Between a robot's fixed gear case and its rolling forearm, motor leads loop round a tube on the roll axis. They need a fixed housing. Coordinates (y, z) count from that axis, and heights from the gear case's machined land.

- Land: 9.9 mm wide, 4.8 mm of it outside and 5.1 mm inside a belt round circles of 73 mm radius at (0, 0) and 19 mm at (76, −128), (112, −128) and (112, −45), pressed in by one of 21 mm at (8, −99).
- M5 threads, 12 mm deep, at (−79, 14), (−8, 80), (133, −142) and (140, −38).
- The leads leave the gear case at (92, −122) and go to the axis.
- A plastic guide drum, 110.2 mm across over a 13 mm band, is to be held on the axis, with the band's front end at height 80.
- A V-ring seal sits on a 116 mm hub, its back at height 74. It is 129 mm across, and its lip runs on the forearm at height 82.
- Apart from the seal and the drum, nothing may pass height 81.
- IP54, welding shop. 400 a year.

A hollow, odd-shaped shell at 400 a year is a sand casting. I choose A356, cast with the joint face up, milled on both ends and painted.

The wall follows the land and is about 5 mm thick. At the foot it widens by 3.2 mm, so that a groove 3 mm wide and 2 mm deep for an O-ring has metal on both sides. The walls have 3° of draft.

The front face is at height 80, which leaves 2 mm to the forearm. A thicker collar inside carries the mouth, bored to 110 mm through its 11 mm; the drum is pressed in with 0.2 mm. Round the mouth a recess, 6 mm deep, leaves the 116 mm hub for the V-ring and gives its 129 mm body 1 mm of room.

The four screws run the whole height in ribs outside the wall, so their holes need no seals. Their heads sit at height 70, clear of the forearm.

The model, in CadQuery:

```python
"""Cable cover. x runs along the roll axis to the forearm; the gear case's land, height 0, lies at x = 194."""

import math
import cadquery as cq

DRAFT, STOCK = 1.5, 2.5
LEAD_IN = 0.5
CORD_GROOVE = (3, 2)
COVER_FOOT, COVER_SEAT, COVER_FRONT, COVER_RIM = 194, 264, 274, 3.2
COVER_BLOCK = (-73, -40, -48, -14, 5)
CABLE_COVER = [(0, 0, 74), (8, -99, -20), (76, -128, 20), (112, -128, 20), (112, -45, 20)]
COVER_SCREWS, COVER_RIBS, COVER_MOUTH = [(-79, 14), (-8, 80), (133, -142), (140, -38)], (-10, -85, 145, 195), 55
V_RING, V_RING_SEAT, V_RING_ROOM = (116, 6.5, 8), 268, 131  # hub, height, fitted width; its lip runs on the forearm's rear cover


def front(x):
    """Sketch plane with the coordinates y, z."""
    return cq.Workplane("YZ", origin=(x, 0, 0))


def polar(radius, angle, centre=(0, 0)):
    return centre[0] + radius * math.cos(math.radians(angle)), centre[1] + radius * math.sin(math.radians(angle))


def disc(radius, centre=(0, 0)):
    return [(*centre, radius)]


def oblong(u0, u1, v0, v1, radius):
    """The wheels of a rectangle with rounded corners."""
    return [(u, v, radius) for u, v in [
        (u0 + radius, v0 + radius), (u1 - radius, v0 + radius), (u1 - radius, v1 - radius), (u0 + radius, v1 - radius)]]


def inset(wheels, by):
    return [(u, v, r - by) for u, v, r in wheels]


def sketch(x, wheels):
    """A belt round the wheels."""
    if len(wheels) == 1:
        u, v, r = wheels[0]
        return front(x).moveTo(u, v).circle(r)
    pairs = list(zip(wheels, wheels[1:] + wheels[:1]))
    ways = [math.atan2(b[1] - a[1], b[0] - a[0]) + math.asin((a[2] - b[2]) / math.dist(a[:2], b[:2])) for a, b in pairs]

    def touch(wheel, way):
        return wheel[0] + wheel[2] * math.sin(way), wheel[1] - wheel[2] * math.cos(way)

    belt = front(x).moveTo(*touch(wheels[0], ways[-1]))
    for k, (a, b) in enumerate(pairs):
        wrap = (ways[k] - ways[k - 1]) % math.copysign(math.tau, a[2])
        belt = belt.threePointArc(touch(a, ways[k - 1] + wrap / 2), touch(a, ways[k])).lineTo(*touch(b, ways[k]))
    return belt.close()


def pad(wheels, root, tip, edge=0, draft=DRAFT):
    """A drafted extrusion that narrows from root to tip, where its edge is rounded."""
    narrowed = inset(wheels, abs(tip - root) * math.tan(math.radians(draft)))
    solid = cq.Workplane(obj=cq.Solid.makeLoft([sketch(root, wheels).val(), sketch(tip, narrowed).val()], True))
    return solid.faces(">X").edges().fillet(edge) if edge else solid


def cable_cover_outside():
    root = COVER_FOOT - STOCK
    cover = (
        pad(CABLE_COVER, root, COVER_FRONT + 1.6, 5, draft=3)
        .union(pad(inset(CABLE_COVER, -COVER_RIM), root, COVER_FOOT + 6, 2, draft=3))
        .union(pad(oblong(*COVER_BLOCK), root, COVER_SEAT, 2))
    )
    for at, way in zip(COVER_SCREWS, COVER_RIBS):
        cover = cover.union(pad([(*at, 9), (*polar(12, way, at), 11)], root, COVER_SEAT + 2, 2))
    return cover


def cable_cover_room():
    root, collar = COVER_FOOT - STOCK, pad(disc(70), COVER_FRONT, V_RING_SEAT - 5, draft=10)
    mouth = pad(disc(COVER_MOUTH - 2), V_RING_SEAT - 8, COVER_FRONT + 5, draft=3)
    return pad(inset(CABLE_COVER, 5), root, COVER_FRONT - 3.5, 4, draft=3).cut(collar).union(mouth)


COVER_SEAL = inset(CABLE_COVER, 1)

# The groove for an O-ring, along a belt
width, depth = CORD_GROOVE
groove = (
    sketch(COVER_FOOT, inset(COVER_SEAL, -width / 2)).extrude(depth)
    .cut(sketch(COVER_FOOT, inset(COVER_SEAL, width / 2)).extrude(depth))
)

# A seat with a lead-in
bore = (
    cq.Workplane("XY")
    .polyline([
        (COVER_FRONT - 13, 0),
        (COVER_FRONT - 13, COVER_MOUTH),
        (COVER_FRONT - LEAD_IN, COVER_MOUTH),
        (COVER_FRONT, COVER_MOUTH + LEAD_IN),
        (COVER_FRONT, 0),
    ])
    .close()
    .revolve(360, (0, 0), (1, 0))
)

# All is cut away between the V-ring's hub and its room
spigot = front(V_RING_SEAT).circle(V_RING_ROOM / 2).circle(V_RING[0] / 2).extrude(COVER_FRONT - V_RING_SEAT)

result = (
    cable_cover_outside()
    .cut(cable_cover_room())
    .cut(front(COVER_FOOT).rect(400, 400).extrude(-6))
    .cut(groove)
    .cut(front(COVER_FRONT).rect(400, 400).extrude(6))
    .cut(bore)
    .cut(spigot)
    .copyWorkplane(front(COVER_FRONT))
    .pushPoints(COVER_SCREWS)
    .cboreHole(6, 10, COVER_FRONT - COVER_SEAT)
)
```
